Staff open this door daily to change bottles and empty a waste bin in a laboratory machine.

Datum: the hinge axis at the right, at the lower hinge's middle. The frame's front face lies 4 mm behind it.
- Second hinge 430 mm higher. Each moving leaf is 60 mm high and 20 mm long and lies inside the door's right return, leaning 3 degrees. It has two M4 threads, 13 mm from the axis and 18 mm above and below its middle.
- Opening to cover: from 38 to 448 mm left, and from 28 mm below to 488 mm above.
- Neighbours: a panel 511 mm left, covers from 510 mm above, a steel rest 78 mm below that catches a sagging door, and a side door round the corner, whose front edge lies 2 mm right of the axis and 14 mm behind it, and whose return slopes back 3 degrees from there.
- A 30 N magnetic catch, 217 mm up, is bonded by a pad to the left return, whose inner face must lie 485 mm left.
- Swing 105 degrees; disinfectant wipes; 300 a year.

For a large, light cover at 300 a year I choose vacuum forming, from 4 mm ABS that stands the wipes. The pan has about 1.3 times the area of its blank, so this sheet leaves the drawn 3 mm on average, where 3 mm sheet would leave 2.3 mm. The returns thin most; at least 2 mm must remain under the hinge screws. The door is one drafted pan, 495 mm wide, 580 mm high and 42 mm deep.

The returns do most of the work. They stiffen the face and carry both hinges and catch. The draft is 3 degrees, so the hinge leaves lie flat inside the right one. With an 8 mm radius at the front edge, about 34 mm of return stays straight, more than the 20 mm leaf needs. Four 4.5 mm holes take the screws from outside into the leaves. The draft puts the return's outer face 7.04 mm from the hinge axis, so the holes start 8 mm out; from 7 mm they would leave a film of 0.04 mm.

The lower edge runs 3 mm above the steel rest, so a worn or loaded door settles on it. Above, at least 5 mm stays free to the next covers. The rim stands 5 mm off the frame, and the pan laps the opening on all sides. Open at 105 degrees, the right return clears the side door by 1.3 mm with the drawn 3 mm wall, but by only 0.3 mm if the front edge keeps the sheet's full 4 mm.

A plain pan would give no grip. Fingers find only 5 mm behind the rim, and the returns slope away from a pull, yet the catch holds with 30 N. So the face has a 4.5 mm hole, 460 mm left of the axis and 260 mm up, for a 25 mm knob held by an M4 screw from inside. The knob sits 43 mm above the catch and about as far from the hinges, so a pull of some 30 N frees the door. Fingers have 38 mm between the knob and the panel on the left.

The part in build123d (millimetres):

```python
"""Front door, shut, in the machine's coordinates: z is up and the front faces -y. The brief's datum lies at (443, -304, 183)."""

from math import acos, ceil, radians, tan
from typing import NamedTuple
from build123d import *

X, Y, Z, ORIGIN = Vector(1, 0, 0), Vector(0, 1, 0), Vector(0, 0, 1), Vector(0, 0, 0)
CUT, SIDES = Mode.SUBTRACT, (-1, 1)
HALF_D = 300
SKIN = 3
DRAFT = 3
LEAN = tan(radians(DRAFT))
HINGE_T = 4
HINGE_LIFT = 4
HINGE_HOLES = (13, 18)
HINGE_INSET = 75
FRONT_DOOR_X = (-45, 450)
FRONT_DOOR_Z = (108, 688)
FRONT_DEPTH = 42
KNOB_X, KNOB_Z = -17, 443


def aim(at, z, x=None):
    """A place whose z axis points that way."""
    return Location(Plane(Vector(at), x_dir=x or (Y if abs(Vector(z).X) > 0.9 else X), z_dir=z))


def size(span):
    return abs(span[1] - span[0])


def rounds(points, way, d, length, mode=Mode.ADD):
    """A cylinder from each point, running that way."""
    with Locations(*[aim(p, way) for p in points]):
        Cylinder(d / 2, length, align=(Align.CENTER, Align.CENTER, Align.MIN), mode=mode)


def drill(points, way, d, depth):
    rounds(points, way, d, depth, CUT)


def section_plane(axis, at):
    """The plane across an axis: its points are (y, z), (x, z) or (x, y)."""
    return {"x": Plane.YZ.offset(at), "y": Plane.XZ.offset(-at), "z": Plane.XY.offset(at)}[axis]


def offset_path(corners, t):
    """Lines and arcs t to the left of a path of corners (u, v, radius)."""
    points = [Vector(c[0], c[1]) for c in corners]
    ways = [(b - a).normalized() for a, b in zip(points, points[1:])]
    lefts = [Z.cross(w) * t for w in ways]
    edges, start = [], points[0] + lefts[0]
    for k, corner in enumerate(corners[1:-1]):
        a, b, r = ways[k], ways[k + 1], corner[2]
        back = r * tan(acos(a.dot(b)) / 2)
        enter, leave = points[k + 1] - a * back + lefts[k], points[k + 1] + b * back + lefts[k + 1]
        edges += [Edge.make_line(start, enter), Edge.make_tangent_arc(enter, a, leave)]
        start = leave
    return edges + [Edge.make_line(start, points[-1] + lefts[-1])]


def prism(axis, span, corners, mode=Mode.ADD):
    """A polygon of corners (u, v), extruded between two limits."""
    with BuildSketch(section_plane(axis, min(span))) as outline:
        Polygon(*corners, align=None)
    extrude(outline.sketch, size(span), dir={"x": X, "y": Y, "z": Z}[axis], mode=mode)


def cover_body(axis, span, corners, end_r, t=0, past=0):
    """The solid under a formed cover, t inside its skin. The corners run anticlockwise from rim to rim; both ends are drafted and rounded."""
    rim = corners[0][0 if axis == "x" else 1]
    side = offset_path(corners, t)
    tips = [(side[0] @ 0) - (side[0] % 0) * (past + 5), (side[-1] @ 1) + (side[-1] % 1) * (past + 5)]
    side = [Edge.make_line(tips[0], side[0] @ 1), *side[1:-1], Edge.make_line(side[-1] @ 0, tips[1]), Edge.make_line(*tips)]
    low, high, far = span[0] + t, span[1] - t, 250
    wedge = [(low - past * LEAN, rim + past), (low + far * LEAN, rim - far), (high - far * LEAN, rim - far), (high + past * LEAN, rim + past)]
    with BuildPart() as body:
        extrude(section_plane(axis, span[0] - 10) * Face(Wire(side)), size(span) + 20, dir=X if axis == "x" else Z)
        if axis == "x":
            prism("z", (-2000, 2000), wedge, Mode.INTERSECT)
        else:
            prism("x", (-2000, 2000), [(y, z) for z, y in wedge], Mode.INTERSECT)
        ends = [f for f in body.faces() if abs(f.normal_at().dot(X if axis == "x" else Z)) > 0.99]
        fillet([e for f in ends for e in f.edges() if e.center().Y < rim + past - 0.01], end_r - t)
    return body.part


def pan_body(xs, zs, rim, depth, side_r, end_r, t=0, past=0):
    """A drafted rectangular cover that stands depth in front of its rim."""
    lean = depth * LEAN
    return cover_body("z", zs, [(xs[0], rim), (xs[0] + lean, rim - depth, side_r), (xs[1] - lean, rim - depth, side_r), (xs[1], rim)], end_r, t, past)


def skin(body):
    """Adds the skin of a formed cover: its body less the tool's."""
    add(body())
    add(body(SKIN, 1), mode=CUT)


CLEARANCE = {3: 3.4, 4: 4.5, 5: 5.5, 6: 6.6, 8: 9}


class Screws(NamedTuple):
    """A set of like screws: where their heads bear, the way that they are driven, and the thickness that they clamp."""

    d: int
    length: float
    grip: float
    way: Vector
    points: list
    head: str = "Button"

    def moved(self, place):
        return self._replace(points=[(place * Pos(p)).position for p in self.points], way=Plane(place * aim(ORIGIN, self.way)).z_dir)


def clear(*sets, sunk=0):
    """Clearance holes for these screws; sunk is the depth of a counterbore."""
    for s in sets:
        drill(s.points, s.way, CLEARANCE[s.d], s.grip)
        if sunk:
            drill(s.points, -s.way, 2 * s.d, sunk)


def leaf_place(pin, along, face):
    """A hinge leaf that runs along from its pin, with its open side toward face."""
    return aim(pin, along.cross(face), along)


def leaf_screws(place, sheet=0):
    """Through a fixed leaf into the frame, or through that much sheet into a moving leaf."""
    reach, half = HINGE_HOLES
    if sheet:
        return Screws(4, 2 * ceil(sheet / 2) + 4, sheet, Y, [(reach, -HINGE_LIFT - sheet, s * half) for s in SIDES]).moved(place)
    return Screws(4, 8, HINGE_T, -Y, [(reach, HINGE_T - HINGE_LIFT, s * half) for s in SIDES]).moved(place)


FRONT_PIN = Vector(FRONT_DOOR_X[1] - SKIN - HINGE_LIFT, -HALF_D - HINGE_LIFT, 0)
FRONT_RIM = FRONT_PIN.Y - 1
FRONT_PINS = [FRONT_PIN + Z * z for z in (FRONT_DOOR_Z[0] + HINGE_INSET, FRONT_DOOR_Z[1] - HINGE_INSET)]
FRONT_MOVING = [leaf_place(p, Vector(-LEAN, -1, 0).normalized(), Vector(-1, LEAN, 0).normalized()) for p in FRONT_PINS]


def front_door_body(*inside):
    return pan_body(FRONT_DOOR_X, FRONT_DOOR_Z, FRONT_RIM, FRONT_DEPTH, 8, 6, *inside)


with BuildPart() as part:
    skin(front_door_body)
    clear(*[leaf_screws(leaf, SKIN + 1) for leaf in FRONT_MOVING])  # from 8 off the axis, as the drafted return's outer face lies at 7.04
    drill([(KNOB_X, FRONT_RIM - FRONT_DEPTH - 1, KNOB_Z)], Y, CLEARANCE[4], SKIN + 2)  # for the knob's screw

result = part.part
```
